Two camera barrels turn on hollow necks in a dash camera, and this rear half of the housing gives them their bearings. Positions are in mm from the middle of the necks' common axis, x along it, y up, z toward the driver. The necks have a radius of 6.1 at the flanks (x ±28.5 to ±30) and 4.7 at x ±15.6, and O-rings press them rearward. The right neck's lug, 11 wide at x 26.4 to 28.1, ends flat 13.2 from the axis, so its corners sweep a radius of 14.3; it must be stopped 45° to either side of straight back, at 1.5 N·m.

The front half meets this one at z 0 above y -8 and along the 30° sloping back below; it offers screw bosses at (±22.7, 12.4), ending at z 0, and at (±22.5, -40.6), in front of a board whose back is at z 8. On top, a mount's T-foot, 12.6 x 1.9 x 9.5 on a 6.6 neck, slides in along z and latches with a 0.5 high barb. Inside go a 20 mm speaker and a 31.5 x 20 x 6 cell, and about 1.3 W must escape. The board needs a prop near the outer keys, which are at (±17.8, 8.2). On its back sit a 6 mm microphone, 2.7 high, at (-5, -35.5) and a jack, 8 x 5 x 4, at (-23.9, -27.5), and a pin must reach its reset at (20.3, -35.9). The front half's right flank has a slot for the USB socket, 11.4 wide at y -28.5, which this half must close up to z 4.6. Yearly need: 50,000.

Bearings, mount slot, screw wells and vents can all lie along z, so the shell is an ABS moulding with a straight pull and no slides.

- **Bearings:** half bores in the flanks and in two 1.2 mm ribs leave 0.1 mm radial clearance. The rings press the necks into them, so they don't rattle.
- **Stop:** two 3 mm ribs tied to the right flank catch the lug.
- **Mount:** the T-slot is 13 x 2.2 mm with a 7 mm mouth. The barb drops behind a 45° ramp into a groove 0.6 mm deep, cored through the slot's closed end.
- **Screws:** wells 3.7 mm wide at the bottom end in 1.2 mm floors, so 6 mm screws reach 4.8 mm into the upper bosses, and 3.8 mm into the lower ones beyond the 1 mm board.
- **Air and sound:** 1.4 mm slots low down and behind the spine let air through. A grille lies under the speaker's ring-shaped seat.

The part in FreeCAD (millimetres):

```python
"""Back shell."""

import FreeCAD as App
import Part
from FreeCAD import Vector
from math import cos, radians, sin, tan

WALL = 1.5
FINE_DRAFT = 0.6
PLAY = 0.2
CLEAR_D = 2
WELL_D = 6
WELL_BORE = 3.7
WELL_FLOOR = 1.2
WIDTH, SPINE_R, NOSE, SLOPE = 60, 16.5, 46, 30
CORNER_R, EDGE_R = 5, 1.3
ROOF = SPINE_R - WALL
STEP_Y = -8  # behind the barrels the joint of the shells steps down to the bottom edge
RIB = 1
KEY_Y = 8.2
BOARD_Z = 8
SPINE_SCREWS = [(s * 22.7, 12.4) for s in (-1, 1)]  # they hold the necks' bearings shut
NOSE_SCREWS = [(s * 22.5, -40.6) for s in (-1, 1)]  # through the board
CASE_SCREWS = [(*p, 0) for p in SPINE_SCREWS] + [(*p, BOARD_Z) for p in NOSE_SCREWS]
CARD_Y = -27.5
JACK = (8, 5, 4)
JACK_X = 0.1 - WIDTH / 2
JACK_NOSE = 2
USB, USB_Y, USB_TAB = (9.4, 3.4), -28.5, 10.6  # round a USB Type-C socket; the slot is in the front shell
MIC_AT = (-5, -35.5)
MIC_D = 6
MIC_H = 2.7
SPEAKER_AT = (-16.8, -13)
SPEAKER_D = 20
SEAT_H = 1
CELL_AT, CELL = (9.8, -13.4), (31.5, 20, 6)  # on the sloping floor, like the speaker
LIP_Y, CELL_STOP_L, CELL_STOP_PITCH = -10.5, 2, 8  # two ribs on the right lip keep the cell out of the stop lug's sweep
SHOE, SHOE_Y, SHOE_SLOT, SHOE_MOUTH = (17, 6.2, 11), 15.4, (13, 2.2), 7  # for the suction mount's T-foot, 12.6 x 1.9 x 9.5 on a neck of 6.6
CATCH, CATCH_Z = (4, 0.6), -8  # the 45 degree ramp that the foot's sprung barb, 3.5 x 0.5, drops behind
RESET_AT = (20.3, -35.9)
PINHOLE_D = 1.2
NECK_R = 6.1
JOURNAL_R = 4.7
NECK_PLAY = 0.1
JOURNAL_X = 15.6
JOURNAL_T = 1.2
LUG_W = 11
SADDLE_X, SADDLE_T, STOP_Y, STOP_Z, STOP_T, STOP_ANGLE = 25.1, 1.6, 4, 9.2, 3, 45
FLOOR = App.Placement(Vector(0, 0, 0), App.Rotation(Vector(1, 0, 0), -SLOPE)) * App.Placement(
    Vector(0, 0, -ROOF), App.Rotation()
)  # the inside of the flat back, in the body


def post(d, tip, root, draft=FINE_DRAFT):
    """A drafted boss or core pin on the z axis, d across at its tip."""
    length = tip - root
    cone = Part.makeCone(d / 2 + length * tan(radians(draft)), d / 2, length, Vector(0, 0, root))
    cone.rotate(Vector(0, 0, 0), Vector(0, 0, 1), 90)  # turns the seam into the wall of the spine
    return cone


def rib(x, y, w, d, tip, root, draft=FINE_DRAFT):
    """A drafted rib along z, w x d at its tip."""
    length = abs(root - tip)
    grow = 2 * length * tan(radians(draft))
    w2, d2 = (w + grow) / 2, (d + grow) / 2
    wedge = Part.makeWedge(-w2, 0, -d2, -d / 2, -w / 2, w2, length, d2, d / 2, w / 2)
    wedge.rotate(Vector(0, 0, 0), Vector(1, 0, 0), 90 if tip > root else -90)
    wedge.translate(Vector(x, y, root))
    return wedge


def slot(x, y, length, d, bottom, top):
    """A cutter for a slot along y, with round ends."""
    r, h = d / 2, (length - d) / 2
    a, b = Vector(x + r, y - h, bottom), Vector(x + r, y + h, bottom)
    c, e = Vector(x - r, y + h, bottom), Vector(x - r, y - h, bottom)
    wire = Part.Wire(
        [
            Part.makeLine(a, b),
            Part.Arc(b, Vector(x, y + h + r, bottom), c).toShape(),
            Part.makeLine(c, e),
            Part.Arc(e, Vector(x, y - h - r, bottom), a).toShape(),
        ]
    )
    return Part.Face(wire).extrude(Vector(0, 0, top - bottom))


def rounded_outline(out, z):
    """The outline of the case at height z, grown by out."""
    x, y = WIDTH / 2 - CORNER_R, NOSE - CORNER_R
    arcs = [
        Part.makeCircle(CORNER_R + out, Vector(cx, cy, z), Vector(0, 0, 1), 90 * i, 90 * i + 90)
        for i, (cx, cy) in enumerate([(x, y), (-x, y), (-x, -y), (x, -y)])
    ]
    edges = []
    for i, arc in enumerate(arcs):
        following = arcs[(i + 1) % 4]
        edges += [arc, Part.makeLine(arc.Vertexes[-1].Point, following.Vertexes[0].Point)]
    return Part.Wire(edges)


def body(inset, side):
    """The wedge, so far under its skin, drafted for the front (side 1) or the back shell (-1)."""
    r, reach = SPINE_R - inset, 20
    half = radians(SLOPE / 2)
    top = Vector(-WIDTH, 0, r)
    tip = Vector(-WIDTH, -r / tan(half), r)
    bottom = Vector(-WIDTH, -r * sin(radians(SLOPE)), -r * cos(radians(SLOPE)))
    spine = Part.Arc(bottom, Vector(-WIDTH, r * cos(half), -r * sin(half)), top).toShape()
    profile = Part.Wire([Part.makeLine(top, tip), Part.makeLine(tip, bottom), spine])
    wedge = Part.Face(profile).extrude(Vector(2 * WIDTH, 0, 0))
    outlines = []
    for z in (-side * reach, side * reach):
        out = -side * z * tan(radians(FINE_DRAFT)) - inset
        outlines.append(rounded_outline(out, z))
    wedge = wedge.common(Part.makeLoft(outlines, True, True))
    if inset < EDGE_R:
        edge = min(wedge.Edges, key=lambda e: e.CenterOfMass.y)
        wedge = wedge.makeFillet(EDGE_R - inset, [edge])  # runs on round both flanks
    return wedge


def behind_joint():
    """All that lies on the back shell's side of the joint."""
    floor = lambda y: (y, (-y * sin(radians(SLOPE)) - ROOF) / cos(radians(SLOPE)))
    points = [(80, 0), (STEP_Y, 0), floor(STEP_Y - WALL), floor(-90), (-90, -80), (80, -80), (80, 0)]
    outline = Part.makePolygon([Vector(-80, y, z) for y, z in points])
    return Part.Face(outline).extrude(Vector(160, 0, 0))


def stop_ribs(side):
    """Two for the left barrel in the front shell, two for the right one in the back shell."""
    x = -side * (SADDLE_X + WIDTH / 2) / 2
    ribs = [rib(x, y, WIDTH / 2 - SADDLE_X, STOP_T, side * STOP_Z, side * SPINE_R) for y in (-STOP_Y, STOP_Y)]
    ribs = ribs[0].fuse(ribs[1])
    for angle in (-STOP_ANGLE, STOP_ANGLE):  # the lug lands flat on their tips
        lug = Part.makeBox(2 * WIDTH, LUG_W + 0.1, WIDTH, Vector(-WIDTH, -(LUG_W + 0.1) / 2, -WIDTH / 2))
        lug.rotate(Vector(0, 0, 0), Vector(1, 0, 0), angle)
        ribs = ribs.cut(lug)
    return ribs


def bearing_bores():
    bores = []
    for r, x, length in ((NECK_R, SADDLE_X - SADDLE_T, WIDTH), (JOURNAL_R, JOURNAL_X - JOURNAL_T, 2 * JOURNAL_T)):
        for angle in (0, 180):
            bore = Part.makeCylinder(r + NECK_PLAY, length, Vector(x, 0, 0), Vector(1, 0, 0))
            bore.rotate(Vector(0, 0, 0), Vector(0, 0, 1), angle)
            bores.append(bore)
    return bores[0].multiFuse(bores[1:])


def back_hollows():
    """The screw wells and the mount's T-slot, which open to the outside of the back shell."""
    hollows = []
    for p in CASE_SCREWS:
        hollows.append(post(WELL_BORE, -WELL_FLOOR, -SPINE_R).translated(Vector(*p)))
    for y, size in ((SHOE_Y, SHOE_SLOT), (SHOE_Y + SHOE[1] / 2, (SHOE_MOUTH, SHOE[1]))):  # slot and mouth, each with a lead-in
        hollows.append(rib(0, y, *size, -WALL, -SPINE_R - 1))
        hollows.append(rib(0, y, *size, 1 - SHOE[2], -SHOE[2], 40))
    return hollows[0].multiFuse(hollows[1:])


def catch_groove():
    """In the floor of the T-slot; it is cored from inside, through the slot's closed end."""
    sections = []
    for z, grow, depth in ((CATCH_Z - CATCH[1], -0.1, 0), (CATCH_Z, 0, CATCH[1]), (0, 1, CATCH[1] + 0.1)):
        x = (CATCH[0] + grow) / 2
        y1 = SHOE_Y - SHOE_SLOT[1] / 2 - depth
        y2 = y1 + depth + 0.1 + grow / 2
        corners = [(-x, y1), (x, y1), (x, y2), (-x, y2), (-x, y1)]
        sections.append(Part.makePolygon([Vector(*p, z) for p in corners]))
    return Part.makeLoft(sections, True, True)


parts = [stop_ribs(-1), rib(0, SHOE_Y, SHOE[0] - 0.4, SHOE[1], 0, -SHOE[2])]
for x in (-JOURNAL_X, JOURNAL_X):  # inner bearings of the necks, each with a prop under the outer keys
    parts.append(rib(x, (SPINE_R - JOURNAL_R - WALL) / 2, JOURNAL_T, SPINE_R + JOURNAL_R + WALL, 0, -SPINE_R))
    parts.append(rib(x, KEY_Y, RIB, 3, BOARD_Z - 0.1, 0))
parts.append(
    rib(JACK_X + JACK_NOSE + JACK[0] / 2, CARD_Y - 1, JACK[0] - 1, RIB, BOARD_Z - JACK[2] - 0.1, -BOARD_Z)
)  # cradle behind the jack
for p in CASE_SCREWS:
    parts.append(post(WELL_D, 0, -SPINE_R).translated(Vector(*p)))
parts.append(post(MIC_D - 2, BOARD_Z - MIC_H - 0.3, 0).translated(Vector(*MIC_AT, 0)))  # sound duct
inside = parts[0].multiFuse(parts[1:]).common(body(WALL / 2, -1))

# the speaker's seat
rim, opening = [
    Part.Face(Part.Wire([Part.makeCircle(r, Vector(*SPEAKER_AT, 0))])) for r in (SPEAKER_D / 2, SPEAKER_D / 2 - 1.6)
]
seats = [rim.cut(opening)]
bars = [(s * (WIDTH / 2 - WALL - 0.15 - RIB / 2), LIP_Y, RIB, 12) for s in (-1, 1)]  # lips inside the flanks
bars.append((CELL_AT[0], CELL_AT[1] - (CELL[1] + 1 + RIB) / 2, CELL[1], RIB))  # fence below the cell
for s in (-1, 1):  # stops at its end
    bars.append((CELL_AT[0] + (CELL[0] + CELL_STOP_L) / 2, LIP_Y + s * CELL_STOP_PITCH / 2, CELL_STOP_L, RIB))
for x, y, w, d in bars:
    seats.append(Part.makePlane(w, d, Vector(x - w / 2, y - d / 2, 0)))
for face in seats:
    face.Placement = FLOOR
    inside = inside.fuse(face.extrude(Vector(0, 0, SEAT_H / cos(radians(SLOPE)))))

# closes the slot behind the USB socket
above_floor = Part.makeBox(4 * WIDTH, 4 * WIDTH, WIDTH, Vector(-2 * WIDTH, -2 * WIDTH, -0.1))
above_floor.Placement = FLOOR
tongue = rib((WIDTH - WALL) / 2, USB_Y, WALL - 0.3, USB_TAB + 2 * PLAY, BOARD_Z - USB[1] - 0.1, -BOARD_Z).common(
    above_floor
)

shell = (
    body(0, -1)
    .common(behind_joint())
    .fuse(rib(0, SHOE_Y, *SHOE[:2], -SHOE[2], 0))
    .cut(body(WALL, -1))
    .fuse(inside)
    .fuse(tongue)
    .cut(back_hollows())
    .cut(catch_groove())
    .cut(bearing_bores())
)

holes = []
for x, y in [*SPINE_SCREWS, *NOSE_SCREWS, MIC_AT]:
    holes.append(Part.makeCylinder(CLEAR_D / 2, BOARD_Z + 2, Vector(x, y, -2)))
holes.append(Part.makeCylinder(PINHOLE_D / 2, BOARD_Z + 2, Vector(*RESET_AT, -2)))
for k in range(-3, 4):  # air comes in low down
    holes.append(slot(8 + k * 2.8, -34, 5, 1.4, -2, BOARD_Z))
grille_y = FLOOR.multVec(Vector(*SPEAKER_AT, 0)).y
for k in range(-2, 3):  # grille
    holes.append(slot(SPEAKER_AT[0] + k * 3, grille_y, 12.5 - 1.4 * k * k, 1.6, -SPINE_R, 0))
for k in range(-4, 5):  # air leaves behind the spine
    for y in (2 - 3.5, 2 + 3.5):
        holes.append(slot(k * 2.8, y, 5.6, 1.4, -SPINE_R - 1, 0))
shell = shell.cut(holes)

result = shell.removeSplitter()
Part.show(result)
```
